We want the barrel of a log grapple's cylinder. Working pressure is 25 MPa, and shocks reach 35 MPa. z runs from the base cap's shoulder.

- Base cap: a 90 mm spigot, 4 mm long, enters at z = 0 and is welded on.
- Piston: runs in a 90 mm bore on guide bands and a seal.
- Gland: seats on the end face at z = 545 and screws in with M96 × 2, 22 mm long. It takes 159 kN when the piston stops on it, and mustn't work loose.
- Valve pad: 70 mm long, centred at z = 484, with its foot 54 mm from the axis. It is welded on. Oil must pass from it to the gland's narrow nose, which is 12 mm long and centred at z = 497.

The barrel swings between plates 162 mm apart. 150 a year.

S355 cylinder tube welds well to the cap and the pad, and 110 mm outside leaves ample room between the plates. At 35 MPa the 10 mm wall sees 177 MPa at the bore. The pad's seat is milled only 1 mm deep, which leaves 9 mm of wall.

The base end is bevelled 9 mm deep, so the seam is welded through onto the spigot. A 3 mm run-out groove in front of the spigot lets the hone clear the bore's end.

At the gland's end, the relief behind the thread is the thinnest ring, with 2,170 mm² left. The piston's 159 kN pulls it with 73 MPa. A 12 mm oil hole at z = 497 opens exactly over the gland's nose. The piston's seal crosses the hole's edge in the bore on the way in from the gland's end, and a sharp edge can cut it. So that edge has a 1 mm round, and must be free of burrs after honing. An M6 hole, 12 mm from the end, takes a set screw that locks the gland.

Welding pulls the tube out of round, so the thread follows the pad's weld and honing comes last.

The part in build123d (millimetres):

```python
"""Barrel. z runs from the base cap to the gland; the rod port is at +x."""

from build123d import *

STROKE = 435                        # the piston's travel, from open jaws to closed
FIT_UP = 0.3                                    # play of a tube or plate that is welded into another
BORE = 90
BARREL_D = 110
EYE_FLAT = 40
CAP_T = 32
CAP_SPIGOT = 4
SEAM_DEPTH = 9
SEAM_BARREL = 8
RUN_OUT_D, RUN_OUT_W = 90.6, 3                                  # for the hone, in front of the cap's spigot
RESERVE = 2                                                     # left behind the piston when the jaws are on their stops
PISTON_L = 50
CYL_RELIEF_W = 4
GLAND_THREAD = 96
GLAND_THREAD_L = 22
GLAND_SCREW = 6
GLAND_SCREW_Z = -12
GLAND_LAND_L = 42
GLAND_L = 54
BARREL_S = EYE_FLAT + CAP_T
PISTON_S = BARREL_S + CAP_SPIGOT + RESERVE + PISTON_L
GLAND_S = PISTON_S + STROKE + GLAND_L
BARREL_L = GLAND_S - BARREL_S
PORT_H = 34
PORT_HOLE_D = 12
PORT_HOLE_ROUND = 1                             # in the bore, where the piston's seal crosses the hole's edge
ROD_PORT_L = 70
ROD_PORT_SEAT = 54
FACE_PORT_X = 13
ROD_HOLE_S = GLAND_S - (GLAND_L + GLAND_LAND_L) / 2
VALVE_S = ROD_HOLE_S - FACE_PORT_X
FROM_ZERO = (Align.CENTER, Align.CENTER, Align.MIN)
TO_ZERO = (Align.CENTER, Align.CENTER, Align.MAX)


def section(points):
    """Half the section (r, z) of a round piece."""
    with BuildSketch(Plane.XZ) as sketch:
        with BuildLine():
            Polyline(*points, close=True)
        make_face()
    return sketch.sketch


def groove(r, floor_d, z, width):
    """The four corners of a groove about z, in rising order."""
    return [(r, z - width / 2), (floor_d / 2, z - width / 2), (floor_d / 2, z + width / 2), (r, z + width / 2)]


def port_seat(drop, z, length):
    """The flat at +x of the cap or the barrel on which a port block stands."""
    with BuildPart() as seat:
        with Locations((drop, 0, z)):
            Box(PORT_H, BARREL_D, length + FIT_UP, align=(Align.MIN, Align.CENTER, Align.CENTER))
    return seat.part


r, bore, thread = BARREL_D / 2, BORE / 2, GLAND_THREAD / 2
relief = BARREL_L - GLAND_THREAD_L - CYL_RELIEF_W
wall = [(bore, 0), (r - SEAM_DEPTH, 0), (r, SEAM_BARREL), (r, BARREL_L - 1), (r - 1, BARREL_L), (thread + 0.5, BARREL_L), (thread, BARREL_L - 0.5),
        *reversed(groove(thread, GLAND_THREAD + 0.6, relief + CYL_RELIEF_W / 2, CYL_RELIEF_W)[1:]), (bore + 1.2, relief), (bore, relief - 3),
        *reversed(groove(bore, RUN_OUT_D, CAP_SPIGOT + RUN_OUT_W / 2, RUN_OUT_W))]
with BuildPart() as barrel:
    revolve(Rot(0, 0, 180) * section(wall), Axis.Z)     # the surfaces' seam lies at -x, clear of the oil hole's round
    add(port_seat(ROD_PORT_SEAT, VALVE_S - BARREL_S, ROD_PORT_L), mode=Mode.SUBTRACT)
    with Locations(Plane((ROD_PORT_SEAT, 0, ROD_HOLE_S - BARREL_S), z_dir=(1, 0, 0))):
        Cylinder(PORT_HOLE_D / 2, ROD_PORT_SEAT, align=TO_ZERO, mode=Mode.SUBTRACT)
    fillet(barrel.edges().filter_by(GeomType.BSPLINE), PORT_HOLE_ROUND)     # so far only the hole's edge in the bore is such a curve
    with Locations(Plane((0, 0, BARREL_L + GLAND_SCREW_Z), z_dir=(1, 0, 0))):
        Cylinder(GLAND_SCREW / 2, BARREL_D, align=FROM_ZERO, mode=Mode.SUBTRACT)

result = barrel.part
```
